- Carries a stepper motor's rotor and drives a belt pulley.
- Datum: motor's mounting face, z = 0; the pulley is toward +z.
- Pulley: 5 +0/−0.012 mm; tip at z = 24 ± 0.5; set-screw flat 4.5 mm across, 20 mm long.
- Two bearings, bore 5 mm, pressed on: z = −7.25 to −2.25 and −36.75 to −31.75.
- Two steel rotor cores with a magnet between them: bores 5.2 H7, z = −28.75 to −10.25, pressed and glued on from the rear. The magnet is magnetised along the axis, and its flux must pass through the cores to the stator.
- A 3 mm spacer between core and bearing at each end has a recess 6.2 mm across and 1.7 mm deep toward the core.
- Rear cap ends at z = −40.
- Loads: 28 N across at z = 20, 10 N inward, 0.35 N m, and up to 140 N of magnetic side pull on the cores.
- The rotor's air gap is 0.05 mm a side, so run-out counts.
- 500,000 a year.

Ordinary steel would carry the magnet's flux from one core to the other and waste it. Stainless 303 is close to non-magnetic and turns well. Bending is worst midway between the bearings: 140 × 29.5 / 4 + 28 × 24.75 / 2 = 1,380 N mm, or 100 MPa in a 5.2 mm round.

The shaft is turned from 6 mm bar. That leaves a collar of full bar size, 1.5 mm long, as the front core's stop. Everything behind it steps down toward the rear, so the cores slide over the 5.004 mm bearing seat with 0.1 mm a side to spare. They then press onto a straight knurl, 5.25 mm over its crests, with glue between them. The front core flattens the crests on its way over the rear core's place, so the rear core relies on the glue. The torque puts 0.35 / 0.0026 = 135 N of tangential force on the two bores, or 135 / (π × 5.2 × 17) = 0.5 MPa, and a retaining glue holds many times that.

Centres 2.4 mm across in both ends let the bearing seats be ground on one axis, which keeps run-out small. In front of the bearing the shaft drops to 5 mm for the pulley, and the flat is milled last before grinding.

The part in build123d (millimetres):

```python
"""Shaft."""

import math
from build123d import *

SHAFT_D, SHAFT_OUT = 5, 24  # 5 +0/-0.012, 24 +/-0.5
SEAT_D = SHAFT_D + 0.004  # k5 under both bearings
SHAFT_CHAMFER = 0.5
CENTRE_D, CENTRE_ANGLE = 2.4, 60
FLAT_ACROSS, FLAT_L = 4.5, 20
SHEET, STATOR_SHEETS = 0.5, 46
STACK = STATOR_SHEETS * SHEET
FRONT_T = 8
CORE_SHEETS = 17
CORE_L = CORE_SHEETS * SHEET
CORE_BORE_D = 5.2  # H7; it passes 0.1 clear of the rear bearing's seat
KNURL_D, KNURL_LEAD = CORE_BORE_D + 0.05, 0.6  # over the crests of a straight knurl, which give way and hold the glue
COLLAR_D, COLLAR_L = 6, 1.5  # the front core stops on it, and it takes the press's force
MAGNET_T = 1.5
ROTOR_L = 2 * CORE_L + MAGNET_T
SPACER_L = 3
BEARING_W = 5
SHAFT_TAIL = 0.5  # behind the rear bearing
STACK_MIDDLE = -FRONT_T - STACK / 2
ROTOR_REAR = STACK_MIDDLE - ROTOR_L / 2
ROTOR_FRONT = ROTOR_REAR + ROTOR_L
FRONT_BEARING = ROTOR_FRONT + SPACER_L
REAR_BEARING = ROTOR_REAR - SPACER_L - BEARING_W
POCKET_FLOOR = FRONT_BEARING + BEARING_W
SHAFT_REAR = REAR_BEARING - SHAFT_TAIL


def tan(angle):
    return math.tan(math.radians(angle))


def rounded(corners, closed):
    """Lines and tangent arcs through corners, each a point and a radius."""
    spans = []
    for k, (point, radius) in enumerate(corners):
        if not radius:
            spans.append((point, None, point))
            continue
        back, on = (corners[k - 1][0] - point).normalized(), (corners[(k + 1) % len(corners)][0] - point).normalized()
        half = math.radians(back.get_angle(on)) / 2
        reach = radius / math.tan(half)
        spans.append((point + back * reach, point + (back + on).normalized() * (radius / math.sin(half) - radius), point + on * reach))
    edges = []
    for k, (start, middle, end) in enumerate(spans):
        if middle is not None:
            edges.append(Edge.make_three_point_arc(start, middle, end))
        if closed or k < len(spans) - 1:
            edges.append(Edge.make_line(end, spans[(k + 1) % len(spans)][0]))
    return Wire(edges)


def outline(corners):
    """A face that looks up, within corners (x, y) or (x, y, radius)."""
    area = sum(a[0] * b[1] - b[0] * a[1] for a, b in zip(corners, corners[1:] + corners[:1]))
    return Face(rounded([(Vector(x, y), sum(radius)) for x, y, *radius in corners[::1 if area > 0 else -1]], closed=True))


def section(corners):
    """Half of a turned form, within corners (r, z) or (r, z, radius)."""
    return Plane.XZ * outline(corners)


r, seat, c, deep = SHAFT_D / 2, SEAT_D / 2, SHAFT_CHAMFER, CENTRE_D / 2 / tan(CENTRE_ANGLE / 2)
rear = [(0, SHAFT_REAR + deep), (CENTRE_D / 2, SHAFT_REAR), (r - c, SHAFT_REAR), (seat, SHAFT_REAR + c), (seat, ROTOR_REAR - KNURL_LEAD)]
knurl = [(KNURL_D / 2, ROTOR_REAR), (KNURL_D / 2, ROTOR_FRONT)]
collar = [(COLLAR_D / 2, ROTOR_FRONT), (COLLAR_D / 2, ROTOR_FRONT + COLLAR_L), (seat, ROTOR_FRONT + COLLAR_L)]
front = [(seat, POCKET_FLOOR), (r, POCKET_FLOOR + c), (r, SHAFT_OUT - c), (r - c, SHAFT_OUT), (CENTRE_D / 2, SHAFT_OUT), (0, SHAFT_OUT - deep)]
with BuildPart() as shaft:
    revolve(section(rear + knurl + collar + front), Axis.Z)
    with Locations((0, r - FLAT_ACROSS, SHAFT_OUT - FLAT_L)):
        Box(SHAFT_D, SHAFT_D, FLAT_L, align=(Align.CENTER, Align.MAX, Align.MIN), mode=Mode.SUBTRACT)

result = shaft.part
```
